- Where a pool cleaner's floating cable leaves the machine, it gets bent sideways at every turn. This part must spread that bend and close the hole.
- Cable: foamed jacket, 11 mm across, leaving straight up.
- Hole: 17 mm across in a floor 2.8 mm thick; the cable's plug has to pass it first.
- Datum: the hole's centre on the floor's upper face. A wall stands 12 mm behind it and a handle's foot 11 mm ahead. Above, the front edge of the closed lid overhangs the hole from 43 mm over the floor, 4 mm behind the hole's centre; up to there it is free.
- Goes in by hand from above, with the cable already in place, and must not work out.
- The cable's pull is taken elsewhere.
- Sun, chlorine, wet hands. 30,000 a year.

A sleeve that gets softer toward its end spreads a bend. So the guard is 30 mm high and its wall tapers from about 3.1 mm near the floor to 1.2 mm at the tip. There the bore is 11 mm, snug on the jacket; it opens to 11.8 mm at the floor's underside, so the guard can slide along the cable.

It must snap into a hole much wider than the cable. A neck of 17 mm fills the hole, a barb of 18.6 mm catches under the floor, and a lead-in below it narrows to 15.4 mm. A flange of 21 mm stops it on top; its radius of 10.5 mm just clears the handle's foot.

The cable does not clear a plain lid. The jacket's radius is 5.5 mm and the lid's edge stands 4 mm behind its axis, so even a straight cable is pushed 1.5 mm forward, and one that bends rearward chafes on that edge above the guard. So the lid's designer is asked for a hollow in that edge behind the cable, 3 mm deep and 20 mm wide, with its edges rounded. That leaves a straight cable 1.5 mm free, but a rearward bend still comes to lie on the lid, where the guard can't spread it. So the hollow's upper edge is to have a radius of 20 mm, with the lid's wall following it inside. This is no tighter than the guard's own curve: a right angle spread over its 30 mm has a radius of 19 mm. The lid does not have the hollow and its rounded edge yet, and without them a rearward bend is not spread. So neither lid nor guard is to be made before they are in the lid's design. The guard suits them as it is: its tip ends 13 mm below the lid.

TPE is soft enough for the barb to pass by hand. The injection mould is split along the axis because of the neck, with a tapered pin for the bore.

CAD program (OpenSCAD, mm):

```openscad
// Bend guard. Rides on the floating cable, and is pushed into the hole in the floor; z = 0 on that floor.

$fn = 96;

WALL = 2.8;  // the floor's thickness
CABLE_HOLE = 17;
BEND_GUARD_H = 30;
JACKET_D = 11;  // the foamed jacket that floats the cable; it ends in the bend guard

r = CABLE_HOLE / 2;
bore = JACKET_D / 2;

function unit(v) = v / norm(v);

// The arc that rounds corner p, between its neighbours a and b
function rounded(a, p, b, radius, steps = 16) =
    let (
        u = unit(a - p),
        v = unit(b - p),
        half = acos(u * v) / 2,
        back = radius / tan(half),
        centre = p + unit(u + v) * radius / sin(half),
        from = p + u * back - centre,
        to = p + v * back - centre,
        start = atan2(from[1], from[0]),
        turn = atan2(from[0] * to[1] - from[1] * to[0], from * to)
    )
    [for (i = [0 : steps])
        let (angle = start + turn * i / steps)
        centre + radius * [cos(angle), sin(angle)]];

flange = [r + 2, 2];
neck = [bore + 3.4, 3];
tip = [bore + 1.2, BEND_GUARD_H];

rotate_extrude()
    polygon(concat(
        [
            [bore + 1.5, -WALL - 3],
            [r - 0.8, -WALL - 3],
            [r + 0.8, -WALL - 0.6],
            [r + 0.8, -WALL],
            [r, -WALL],
            [r, 0],
            [r + 2, 0],
            flange
        ],
        rounded(flange, neck, tip, 1.5),
        [
            tip,
            [bore, BEND_GUARD_H],
            [bore + 0.4, -WALL]
        ]
    ));
```
